This hollow shaft joins motor, brake and strain wave gear in a robot arm's joint. It turns at up to 3,030 rpm and carries up to 3 N m. From its gear end, in mm, it takes:
- a wave generator of 24 bore, 0 to 12
- a lip seal for a 25 shaft, 20 to 24
- a ball bearing 25 × 37 × 7, 25 to 32
- a brake disc, 33 to 42, which must slide but not turn on the shaft; its hole is a square 25.7 across with corners rounded to 27.6
- a magnet ring of 36 bore, 56 to 78, slid on from the gear end
- a second such bearing, 81 to 88
- an encoder hub of 19 bore, 91.5 to 96.5.

A 15 mm tube turns slowly inside it and must not touch. Three joints per robot make 36 shafts a year.

Seven parts must run true on one axis, so the shaft is turned from 42CrMo4 and its seats are ground. Strength decides nothing: 3 N m gives 1.4 MPa in the 24 mm seat.

- The wave generator is pressed onto 24.04 mm. Both bearings sit on 25.01 mm, and the seal runs on the front bearing's ground seat. The seal can only go on from the gear end, so its lip must climb from 24.04 to 25.01 mm. A plain step, 0.49 mm high and chamfered by only 0.1 mm, could cut it, so a smooth lead-in at 15° to the axis rises from 12 to 13.8 mm. This leaves the wave generator no shoulder: it is pressed on until it is flush with the shaft's end.
- A 27.5 mm collar gives each bearing a shoulder, at 32 and 81 mm. At 32 mm, the flats for the brake disc leave mainly its four corners.
- Four flats, 25.6 mm across and 12 mm long, drive the brake disc. The disc's hole is 9 mm long, so it can float and be clamped on both faces.
- The magnets pass over the collar onto a 35.94 mm seat, which leaves room for adhesive, and stop against a 38.9 mm shoulder.
- The tail steps down to 18.98 mm for the encoder hub.

The 16 mm bore leaves 0.5 mm all round the inner tube.

CAD program (build123d, mm):

```python
"""Large rotor shaft. Its gear end, the brief's 0, is at z = 14."""

from types import SimpleNamespace
from build123d import *

LARGE = SimpleNamespace(
    name="Large", barrel=118, length=165, neck=110, neck_at=88, neck_out=80, blend=5, wall=5.5,
    seat=96, spigot=18, neck_screw=5, neck_screw_l=16, hub_bore=82, hub_rim=102, hub_face=12,
    cap_seat=110, gear=110, gear_z=(18, 38), gear_circle=102, out_ring=88, out_bore=63, out_thread=12, flex=62, hub_circle=72, wave_z=(14, 26),
    screw=4, screws=12, gear_screw_l=40, hub_screws=16, hub_screw_l=16, hub_pin=(4, 12), seat_end=44, shoulder=49, ring=94, ring_end=64,
    bearing=(25, 37, 7), input_seal=35, brake=(74, 14), brake_plate=32, brake_circle=66, brake_screw=3, brake_screw_l=20,
    motor=85, gap=52, rotor_bore=36, stator_z=(67, 93), cup=92, cup_end=105, post=40, boss=78, web=8,
    board=90, flat=36, lead=2.2, lead_hole=7, lead_r=34, way_r=34, motor_plug=(31, 5.08), coil=28,
    play=0.08, tight=0.04, rated=140, peak=204, speed=180)
SLIP, TIGHT, BONDED = 0.04, 0.02, 0.06  # on the diameter: a pilot, a press fit, a bonded seat
PILOT_H = 2
SHAFT_BORE, SHAFT_END, SHAFT_STEP = 16, 19, 2.5  # the step is that beside each bearing
SEAL_LEAD = 1.8  # length of the smooth lead-in, 15 degrees to the axis, that the input seal's lip climbs to its seat
FLATS_OVER = 0.6
FLATS_L = 12
ENCODER_HUB_Z = (0.5, 5.5)


def half_section(*corners):
    """The half section of a round piece. A corner is (diameter, z), or (diameter, z, chamfer)."""
    spots, points = [Vector(c[0] / 2, c[1]) for c in corners], []
    for i, (corner, at) in enumerate(zip(corners, spots)):
        beside = spots[i - 1], spots[(i + 1) % len(spots)]
        points += [at + (other - at).normalized() * corner[2] for other in beside] if len(corner) > 2 else [at]
    with BuildSketch(Plane.XZ) as sketch:
        Polygon(*points, align=None)
    return sketch.sketch


def rear_bearing_z(j):
    return j.stator_z[1] + 2


def shaft_seats(j):
    """The rotor shaft's ground seats, each as diameter, from and to: wave generator, front and rear bearing, encoder hub."""
    d, (low, high) = j.bearing[0], [j.cup_end + z for z in ENCODER_HUB_Z]
    return [(d - 1 + j.tight, *j.wave_z), (d + TIGHT / 2, j.wave_z[1] + SEAL_LEAD, j.seat_end + PILOT_H), (d + TIGHT / 2, rear_bearing_z(j), low), (SHAFT_END - SLIP / 2, low, high - 0.3)]


j = LARGE

(cam, start, step), (seat, lead, front), (_, rear, neck), (end, _, tip) = shaft_seats(j)
(low, high), collar, rotor = j.stator_z, j.bearing[0] + SHAFT_STEP, j.rotor_bore - BONDED
with BuildPart() as part:
    revolve(half_section((SHAFT_BORE, start), (cam, start, 0.4), (cam, step), (seat, lead), (seat, front), (collar, front), (collar, low + 2),
                         (rotor, low + 2, 0.4), (rotor, high - 1), (rotor + 3, high - 1), (rotor + 3, high + 0.5), (collar, high + 0.5), (collar, rear, 0.3), (seat, rear),
                         (seat, neck, 0.1), (end, neck), (end, tip, 0.4), (SHAFT_BORE, tip)), Axis.Z)
    with Locations((0, 0, front)), PolarLocations((j.bearing[0] + FLATS_OVER) / 2, 4, 45):
        Box(SHAFT_STEP, collar, FLATS_L, align=(Align.MIN, Align.CENTER, Align.MIN), mode=Mode.SUBTRACT)

result = part.part
```
